A button probe, 12 mm across and 3.5 thick, measures the height of a platform to nanometres. This part fixes it to the stage's 17-4PH base.

Datum is the centre of the base's downward mounting face, Z up. The probe's sensing face must be level with it, at Z 0, and look up. Its 2.5 mm coax leaves sideways towards +Y at mid-thickness. M2 threads, 4.7 deep, are at (-11, -16), (-11, 16) and (11, 16). An earth screw with its ring lug takes (11, -16), so keep 6 mm around it free.

The recess is 48 along X and 40 along Y. A cover closes it at Z -4.6. The probe should be mounted on the bench and be replaceable. Loads are negligible, but drift isn't: 5 to 50 °C, the probe may not creep or shift. Yearly need: 150.

The probe's position depends on one depth, so it stands on a shoulder. A 12.1 mm counterbore, 3.5 deep, puts the sensing face level with the ground seating face. The 8 mm hole below leaves a ring 0.9 mm thick to carry it.

The plate is 4.4 mm thick, which leaves 0.2 mm to the cover. Three countersunk M2 screws keep their heads inside it. The fourth corner is cut off by 16 mm and passes the earth screw at 6.4 mm.

A slot 4 wide and 3.4 deep is open at the top and at the +Y edge, so the coax drops in with its plug on. An M2 set screw from the -X edge locks the probe; its first 3.5 mm are drilled clear, to leave a short thread.

17-4PH grows with the base. The plate is milled, aged like the base, and ground.

CAD program (CadQuery, mm):

```python
"""Probe holder. Z 0 is its underside; the brief's datum is its top face, at Z 4.4 here."""

import cadquery as cq

CLEARANCE = {2: 2.4, 3: 3.4}
COUNTERSINK = 4.5
PROBE_H = 3.5
PROBE_SEAT_D, SHOULDER_D = 12.1, 8
HOLDER_L, HOLDER_W, HOLDER_T, HOLDER_CUT, PLATE_R = 29, 39, 4.4, 16, 3
EARTH_AT, *HOLDER_HOLES = [(x, y) for x in (11, -11) for y in (-16, 16)]  # M2 threads in the base
COAX_SLOT_W, COAX_SLOT_DEPTH = 4, 3.4
LOCK_RELIEF = 3.5
LOCK_Z = 2.4


def holder_corners():
    """A plate on three screws; its fourth corner makes room for the earth lug."""
    x, y = HOLDER_L / 2, HOLDER_W / 2
    return [(-x, -y), (x - HOLDER_CUT, -y), (x, HOLDER_CUT - y), (x, y), (-x, y)]


def from_below(places):
    return [(x, -y) for x, y in places]


coax_slot = (
    cq.Workplane("XY", origin=(0, 0, HOLDER_T - COAX_SLOT_DEPTH))
    .box(COAX_SLOT_W, HOLDER_W, COAX_SLOT_DEPTH, centered=(True, False, False))
)

holder = (
    cq.Workplane("XY")
    .polyline(holder_corners())
    .close()
    .extrude(HOLDER_T)
    .edges("|Z")
    .fillet(PLATE_R)
    .faces(">Z")
    .workplane(origin=(0, 0, HOLDER_T))
    .cboreHole(SHOULDER_D, PROBE_SEAT_D, PROBE_H)  # the probe stands on the shoulder
    .cut(coax_slot)
    .faces("<Z")
    .workplane(origin=(0, 0, 0))
    .pushPoints(from_below(HOLDER_HOLES))
    .cskHole(CLEARANCE[2], COUNTERSINK, 90)
    .faces("<X")
    .workplane(origin=(-HOLDER_L / 2, 0, LOCK_Z))
    .cboreHole(2, CLEARANCE[2], LOCK_RELIEF, HOLDER_L / 2)  # M2
)

result = holder
```
